This is the standing half of a desk lamp's arm pivot, 30 mm across; all distances run along the pivot axis from the face of the turning half. The turning half has a spindle, Ø10.44 up to 7 mm and then M10 × 1 with two flats up to 14 mm, which passes through this part and clamps it with 240 N between two nylon washers (Ø20 × 2), followed by a 1 mm washer that must sit on the flats, a spring 0.75 mm high and a 3 mm nut; a cap with an M22 × 1 plug 4.5 mm long seats at 14.5 mm. A Ø3 pin, 12 mm from the axis and 3 mm proud, must stop at 15° on the shade's side of upright and 65° on the other, under up to 170 N, and a Ø10 post enters square from below at 7.5 mm, ending 12 mm from the axis; 3,000 a year.

A 3.5 mm web gives the two washers their friction faces. It puts the flat-sided washer at 2 + 3.5 + 2 = 7.5 mm, just past the start of the flats. The web's bore is 10.5 mm, 0.06 over the spindle.

The hub is 14 mm thick. Behind the web, a Ø20.5 recess only 1.5 mm deep lets the washer hold the two halves 0.5 mm apart. In front, a Ø21 well takes spring and nut, and its M22 × 1 mouth takes the cap, which unscrews so that the nut can be set again.

The pin runs in a curved slot, 4 mm wide and 3 mm deep, whose round ends give the 80° of travel. The slot lies in the upper half, away from the post's socket, which is 3 mm deep. The hub is S355, which brazes to the post. It is turned, then milled, and the pivot faces stay free of paint.

The part in CadQuery (millimetres):

```python
"""Fixed hub.

z runs along the pivot axis toward the cap, and y points up. z = 0 is the middle of the hub's thickness,
7.5 mm from the face of the turning half.
"""

import math
import cadquery as cq

STEM_D = 10
RUN_OUT = 1.5  # of a thread, and the counterbore that covers it
BRAZE_PLAY = 0.1
BURR = 0.3  # chamfer of bores and small edges
HUB_D = 30
HUB_T, HUB_GAP = 14, 0.5  # each half, and between them
HUB_SOCKET = 3  # depth of the stem neck's seat
PIVOT_BORE = 10.5
WEB_T, WELL_D, WASHER_SEAT_D = 3.5, 21, 20.5
WASHER_T = 2
PIN_D = 3
PIN_R = 12
SLOT_W, SLOT_DEPTH = 4, 3
CAP_THREAD_D, CAP_RELIEF_D, WELL_THREAD = 22, 22.4, 6.5  # M22 x 1
ARM_LOW, ARM_HIGH = -15, 65
HUB_FACE = -HUB_T / 2 - HUB_GAP  # of the moving hub
WEB_BACK = HUB_FACE + WASHER_T
WEB_FRONT = WEB_BACK + WEB_T
SLOT_INSET = math.degrees((SLOT_W - PIN_D) / 2 / PIN_R)
SLOT_FROM, SLOT_TO = 90 - ARM_HIGH + SLOT_INSET, 90 - ARM_LOW - SLOT_INSET


def polar(r, angle):
    """The point at a radius and an angle in degrees."""
    return r * math.cos(math.radians(angle)), r * math.sin(math.radians(angle))


hub = (
    cq.Workplane("XY")
    .cylinder(HUB_T, HUB_D / 2)
    .faces("|Z")
    .edges()
    .chamfer(BURR)
    .faces(">Z")
    .workplane()
    .hole(PIVOT_BORE)
)

# well for the spring and nut
well = cq.Workplane("XY", origin=(0, 0, WEB_FRONT)).circle(WELL_D / 2).extrude(HUB_T)
hub = hub.cut(well)

# the cap unscrews, so that the nut can be set again
hub = (
    hub.faces(">Z")
    .workplane(origin=(0, 0, HUB_T / 2))
    .cboreHole(CAP_THREAD_D, CAP_RELIEF_D, RUN_OUT, WELL_THREAD)
)

washer_seat = cq.Workplane("XY", origin=(0, 0, WEB_BACK)).circle(WASHER_SEAT_D / 2).extrude(-HUB_T)
hub = hub.cut(washer_seat)

# its ends stop the arm
slot_mid = (SLOT_FROM + SLOT_TO) / 2
slot_inner, slot_outer = PIN_R - SLOT_W / 2, PIN_R + SLOT_W / 2
slot = (
    cq.Workplane("XY", origin=(0, 0, -HUB_T / 2))
    .moveTo(*polar(slot_outer, SLOT_FROM))
    .threePointArc(polar(slot_outer, slot_mid), polar(slot_outer, SLOT_TO))
    .tangentArcPoint(polar(slot_inner, SLOT_TO), relative=False)
    .threePointArc(polar(slot_inner, slot_mid), polar(slot_inner, SLOT_FROM))
    .tangentArcPoint(polar(slot_outer, SLOT_FROM), relative=False)
    .close()
    .extrude(SLOT_DEPTH)
)
hub = hub.cut(slot)

socket = (
    cq.Workplane("XZ", origin=(0, -HUB_D / 2, 0))
    .circle((STEM_D + BRAZE_PLAY) / 2)
    .extrude(-HUB_SOCKET)
)
hub = hub.cut(socket)

result = hub
```
